Three motor leads enter a sealed controller case through a notch in its wall. Close that notch round them, proof against a hose jet.

Positions are from the middle of the notch's base. The notch is 44 mm wide at the base, 41 mm at the top and 12 mm high, with top corners of 3 mm radius. The die-cast wall is 2.2 mm thick there. The base is a rubber sheet that the case presses down on. The leads have 6.2 mm silicone insulation, lie 15 mm apart, and their axes are 5.4 mm above the base.

The case comes down from above as the last step, when the leads are already soldered. It is warm inside, and the arm vibrates. There are four controllers on each drone, so 8,000 a year.

The case closes downward over finished wiring, so the seal must already sit on the leads and be squeezed by the notch itself. That makes it a rubber plug, moulded in EPDM.

Its outline is the notch's, grown by 0.4 mm at the sides and the top. A 1° draft takes off 0.1 mm along its length, so at least 0.3 mm of squeeze is left at the smaller end. The notch's leaning sides help: the case wedges onto the plug as it comes down and presses it onto the rubber sheet.

Three holes of 6.2 mm match the leads, and the squeeze closes them on the insulation. At least 2.2 mm of rubber stays round each.

The plug is 6 mm long in a 2.2 mm wall. It stands out on both faces, so the wall still meets rubber if the plug sits a little off. It is glued to the sheet, which holds it while the case goes on.

The part in CadQuery (millimetres):

```python
"""Lead boot. A plug round the three motor leads, which the case's notch squeezes onto the rubber sheet.
Here y points up from the notch's base, and z runs along the leads out of the case, from the plug's inner end."""

import cadquery as cq

DECK = 34
ESC_FOOT = DECK + 1.6
LEAD_Z = 41
LEAD_PITCH = 15


def twin(half):
    """An outline that is the same on both sides of its v axis."""
    return [*half, *[(-u, v) for u, v in reversed(half)]]


BOOT_HALF = LEAD_PITCH + 7
BOOT_H = 12
BOOT_L = 6
LEAD_D = 6.2


def boot_outline(grown=0):
    corners = twin([(BOOT_HALF + grown, 0), (BOOT_HALF - 1.5 + grown, BOOT_H + grown)])
    return cq.Sketch().polygon([*corners, corners[0]]).vertices(">Y").fillet(3).reset()


leads = (
    cq.Workplane("XY")
    .pushPoints([(k * LEAD_PITCH, LEAD_Z - ESC_FOOT) for k in (-1, 0, 1)])
    .circle(LEAD_D / 2)
    .extrude(BOOT_L)
)

result = cq.Workplane("XY").placeSketch(boot_outline(0.4)).extrude(BOOT_L, taper=1).cut(leads)
```
